In a swing-out chain saw the motor stands still while the bar turns round it on one large bearing. This part carries the motor and holds the bearing's outer ring in its housing.

Heights from the housing's top face, all on one axis:
- Housing: 180 mm outside, bearing seat 150 mm, six M6 threads on a 165 mm circle, the first on the x axis, from which angles count.
- Outer ring: split, 150 mm outside, its upper face at -4 mm. It must be clamped firmly.
- A nut of 138 mm turns inside, up to +9 mm.
- Motor: 80 mm pilot, four 11 mm holes at ±31 and ±54 mm, the pattern turned by -50°. The flange is 13 mm thick.
- The sprocket, 151 mm below the motor's flange, must run at -127 mm.
- Load: 10 kg of motor, 35 N m, and 0.9 kN of chain pull at the sprocket. The bar's swing comes in through the outer ring: at the end of a cut a rack drives the hub's gear with 9.6 kN at -62 mm, and the log, 500 mm out, holds the bar back with 1.6 kN at -127 mm.
- 150 a year.

The sprocket's height puts the motor's flange 24 mm above the housing, so that is the bracket's height. Everything else is round, so it is a cap turned from C45 tube and blackened.

Motor and bearing must share one axis. The 80 mm pilot bore and the spigot that enters the 150 mm seat are therefore cut in one chucking.

The spigot reaches down 4 mm and presses on the outer ring. The rim above the housing stays 0.5 mm clear; if it touched, the screws would clamp the rim and leave the split ring loose. Six 6.6 mm holes take the screws. The chain pulls 123 mm below the spigot's face and tips the bracket with 0.9 kN × 123 mm = 111 N m, about 450 N on the most loaded screw. The bar's swing tips the outer ring harder. About the bearing's middle, at -12 mm, rack and log give 9.6 kN × 50 mm + 1.6 kN × 115 mm = 664 N m, and the teeth's side thrust 3.5 kN × 50 mm = 175 N m square to it: together about 690 N m, or 2.8 kN on a screw. Both loads make about 3.2 kN. An M6 screw of class 8.8 clamps with about 9 kN, so the ring stays tight.

Inside, a 142 mm hollow clears the turning nut by 2 mm at the side and on top. That leaves a 13 mm roof, tapped M10 for the motor. M10 × 25 screws end 1 mm inside it.

The part in CadQuery (millimetres):

```python
"""Motor bracket. Its rim stays clear of the housing, so that all of its screws' force clamps the bearing's split outer ring."""

import cadquery as cq

M6 = (6, 1)
M10 = (10, 1.5)
CLEARANCE = {M6: 6.6}
RUNNING = 0.05
GUARD_Z = 340
STAND_BOSS_D = 180
STAND_BOSS_H = 22
BEARING = (120, 150, 16)
BEARING_Z = 342
BEARING_LIP_D = 142
MOTOR_BRACKET_H, MOTOR_PLATE_T, MOTOR_BRACKET_PCD, MOTOR_BRACKET_GAP = 24, 13, 165, 0.5
MOTOR_TURN = -50
MOTOR_NOSE = (80, 108)
MOTOR_SCREWS = [(x, y) for x in (-31, 31) for y in (-54, 54)]

spigot, roof, d = BEARING_Z + BEARING[2] - GUARD_Z - STAND_BOSS_H, MOTOR_BRACKET_H - MOTOR_PLATE_T, BEARING[1] - RUNNING
top = cq.Workplane("XY", origin=(0, 0, MOTOR_BRACKET_H))

bracket = (
    cq.Workplane("XZ")
    .polyline([
        (BEARING_LIP_D / 2, spigot),
        (d / 2 - 0.8, spigot),
        (d / 2, spigot + 0.8),
        (d / 2, MOTOR_BRACKET_GAP),
        (STAND_BOSS_D / 2 - 0.5, MOTOR_BRACKET_GAP),
        (STAND_BOSS_D / 2, MOTOR_BRACKET_GAP + 0.5),
        (STAND_BOSS_D / 2, MOTOR_BRACKET_H - 1),
        (STAND_BOSS_D / 2 - 1, MOTOR_BRACKET_H),
        (MOTOR_NOSE[0] / 2 + 1, MOTOR_BRACKET_H),
        (MOTOR_NOSE[0] / 2, MOTOR_BRACKET_H - 1),
        (MOTOR_NOSE[0] / 2, roof + 0.5),
        (MOTOR_NOSE[0] / 2 + 0.5, roof),
        (BEARING_LIP_D / 2, roof),
    ])
    .close()
    .revolve(360, (0, 0, 0), (0, 1, 0))
    .copyWorkplane(top)
    .polarArray(MOTOR_BRACKET_PCD / 2, 0, 360, 6)
    .hole(CLEARANCE[M6])
    .copyWorkplane(top.transformed(rotate=(0, 0, MOTOR_TURN)))
    .pushPoints(MOTOR_SCREWS)
    .hole(M10[0])
)

result = bracket
```
